On the shaft of a tiny servo motor, this pinion drives the first wheel of the gear train at a ratio of 3 to 1. Measured up from a plane 0.15 mm above the motor's front bearing, the 0.8 mm shaft ends at 2.95 mm and has a 0.86 mm straight knurl from 0.6 to 2.6 mm; the wheel, 3.6 mm away, has 27 teeth of module 0.2 and 20 degrees, shifted by -0.55 with an addendum of 1.15 modules, and lies from 1.5 to 2.3 mm. It turns at up to 45,000 rpm in grease and damp air and carries 0.57 mN m at stall, or 0.8 mN m on a wrong battery; 100,000 are needed a year.

Three to one against 27 teeth means 9 teeth. At 20 degrees a 9-tooth gear is undercut unless it is shifted by at least (17 - 9) / 17 = 0.47 modules. A shift of 0.55 clears that and matches the wheel's -0.55 at 3.6 mm centres.

The worst tooth force is 0.8 / 0.9 = 0.9 N. Over a 0.8 mm face, with a form factor of 0.3, that is 19 MPa, which PA6 bears. Plastic is also light on the fast rotor, and the teeth come straight from an eroded cavity.

The bore is 0.78 mm, so it presses on the shaft and the knurl bites. Between bore and tooth root only 0.34 mm remains. A hub 2.4 mm across and 0.9 mm high therefore stiffens the end that is pushed on first, and takes the gate clear of the working teeth. It ends 0.6 mm below the wheel.

The model, in build123d:

```python
"""Motor pinion."""

import math
from build123d import *

LEAD_IN = 0.1
FINE, COARSE = 0.2, 0.25  # modules
PRESSURE_ANGLE = 20
THINNING = {FINE: 0.015, COARSE: 0.01}  # mm off each tooth's thickness, for backlash
TOOTH_DEPTH, ROOT_FILLET = 2.25, 0.3  # in modules, like shifts and addenda
PINION_TEETH = 9
FINE_PINION = dict(module=FINE, teeth=PINION_TEETH, shift=0.55, addendum=0.85)
PIN_GRIP = 0.02
MOTOR_SHAFT = 0.8
MOTOR_PINION_Z, MOTOR_PINION_HUB, MOTOR_PINION_HUB_D, MOTOR_PINION_TOP = 14.8, 0.9, 2.4, 17.6
LOW = (Align.CENTER, Align.CENTER, Align.MIN)


def level(z):
    return Plane.XY.offset(z)


def tip_d(gear):
    return gear["module"] * (gear["teeth"] + 2 * (gear["shift"] + gear["addendum"]))


def root_d(gear):
    return tip_d(gear) - 2 * TOOTH_DEPTH * gear["module"]


def gear_outline(gear, z=0):
    """Involute spur teeth with rounded roots at height z, the first on +x."""
    module, teeth, alpha = gear["module"], gear["teeth"], math.radians(PRESSURE_ANGLE)
    pitch_r, root_r, tip_r = module * teeth / 2, root_d(gear) / 2, tip_d(gear) / 2
    base_r = pitch_r * math.cos(alpha)
    thickness = module * (math.pi / 2 + 2 * gear["shift"] * math.tan(alpha)) - THINNING[module]
    blend = ROOT_FILLET * module
    blend_angle = math.asin(blend / (root_r + blend))

    def half_angle(r):
        rolled = math.acos(min(base_r / r, 1))
        return thickness / (2 * pitch_r) + math.tan(alpha) - alpha - math.tan(rolled) + rolled

    def polar(r, angle):
        return r * math.cos(angle), r * math.sin(angle)

    radii = [base_r + (tip_r - base_r) * share for share in (0, 0.1, 0.3, 0.6, 1)]
    foot_angle = half_angle(base_r) + blend_angle
    with BuildLine() as tooth:
        flanks = {side: [polar(r, side * half_angle(r)) for r in radii] for side in (-1, 1)}
        for side, flank in flanks.items():
            Spline(flank)
            stem = Line(flank[0], polar((root_r + blend) * math.cos(blend_angle), side * half_angle(base_r)))
            TangentArc(stem @ 1, polar(root_r, side * foot_angle), tangent=stem % 1)
        ThreePointArc(flanks[-1][-1], (tip_r, 0), flanks[1][-1])
        ThreePointArc(polar(root_r, foot_angle), polar(root_r, math.pi / teeth), polar(root_r, 2 * math.pi / teeth - foot_angle))
    with BuildSketch(level(z)) as outline:
        make_face([edge.rotate(Axis.Z, k * 360 / teeth) for k in range(teeth) for edge in tooth.edges()])
    return outline.sketch


with BuildPart() as gear:
    extrude(gear_outline(FINE_PINION), amount=MOTOR_PINION_TOP - MOTOR_PINION_Z)
    Cylinder(MOTOR_PINION_HUB_D / 2, MOTOR_PINION_HUB, align=LOW)
    with Locations(-Plane.XY):
        CounterSinkHole((MOTOR_SHAFT - PIN_GRIP) / 2, MOTOR_SHAFT / 2 + LEAD_IN, counter_sink_angle=90)

result = gear.part
```
